The nozzle of a fire monitor needs a fixed centre-piece that sets its flow: 80 L/s at 10 bar. We make 60 nozzles a year.

Measure from the nozzle's mouth face. The throat is 70 in diameter, and its edge at the mouth has a 4 mm chamfer at 45°. A stem comes up the middle and ends in a shoulder 20 across, 13 inside the mouth. From it stands a pilot 16 in diameter and 5 long, tapped M10 to a depth of 22 from its tip; an M10 × 50 cap screw fixes your piece from the front. Round the mouth slides a sleeve with a 100 mm bore. It gathers the water into a jet when it is forward, and must not choke it.

At worst the full 10 bar pushes on the piece over the throat's area, 3.8 kN outward. Water carries sand and foam, and often stands in the nozzle after use.

Flow is fixed by the ring-shaped gap at the throat's edge. A 45° cone runs parallel to the chamfer there, so the gap has a definite width, 9.9 mm. At a mean radius of 31.5 that is 2π × 31.5 × 9.9 = 1,960 mm². At 44.7 m/s this would pass 88 L/s, and with about a tenth lost in the gap, 80. The coefficient needs a flow test.

The cone grows from 24 to 80 across. That is wider than the throat, so the water is turned outward, and it leaves π(50² − 40²) = 2,830 mm² inside the sleeve. At 90 across only 1,490 would remain, and the sleeve would choke the flow.

An off-centre cone would skew the jet. The 16 mm seat for the stem's pilot is therefore turned in the same chucking as the cone. The screw carries 3.8 kN over 58 mm², 66 MPa. Stainless 304 bar stands the sand and wet storage; 38 mm of length leaves the screw 17 mm in the stem.

The model, in build123d:

```python
"""Baffle. The gap between its 45 degree cone and the throat, 1,960 mm2, passes 80 L/s at 10 bar.
z = 0 lies on the stem's shoulder, 13 inside the nozzle's mouth face, and z runs outward."""

from build123d import *

CLEAR = {3: 3.4, 4: 4.5, 5: 5.5, 6: 6.6, 8: 9, 10: 11, 12: 13.5, 16: 18}  # ISO 273, but M16 has a pipe flange's 18
STEM_D = 20
STEM_PILOT = 16
STEM_PILOT_L = 5
BAFFLE_D = 80
BAFFLE_T = 38


def outline(points):
    """A polygon. A third number rounds that corner."""
    area = sum(a[0] * b[1] - a[1] * b[0] for a, b in zip(points, points[1:] + points[:1]))
    with BuildSketch() as sketch:
        Polygon(*[p[:2] for p in (points if area > 0 else points[::-1])], align=None)
        for x, y, radius in (p for p in points if len(p) == 3):
            fillet(sketch.vertices().sort_by_distance((x, y, 0))[0], radius)
    return sketch.sketch


def section(points):
    """Half the section of a round piece, as (radius, z). A third number chamfers that corner."""
    corners = []
    for before, point, after in zip(points[-1:] + points[:-1], points, points[1:] + points[:1]):
        here = Vector(*point[:2])
        corners += [tuple(here + (Vector(*other[:2]) - here).normalized() * point[2])[:2] for other in (before, after)] if len(point) == 3 else [point]
    return Plane.XZ * outline(corners)


def pilot_bore(mouth, back):
    """A seat for the stem's pilot, and the hole for its screw."""
    floor = mouth + (STEM_PILOT_L + 1) * (1 if back > mouth else -1)
    return [(STEM_PILOT / 2, mouth, 0.3), (STEM_PILOT / 2, floor), (CLEAR[10] / 2, floor), (CLEAR[10] / 2, back)]


foot = STEM_D / 2 + 2
with BuildPart() as baffle:
    revolve(section([*pilot_bore(0, BAFFLE_T), (BAFFLE_D / 2, BAFFLE_T, 2), (BAFFLE_D / 2, BAFFLE_D / 2 - foot), (foot, 0)]), Axis.Z)

result = baffle.part
```
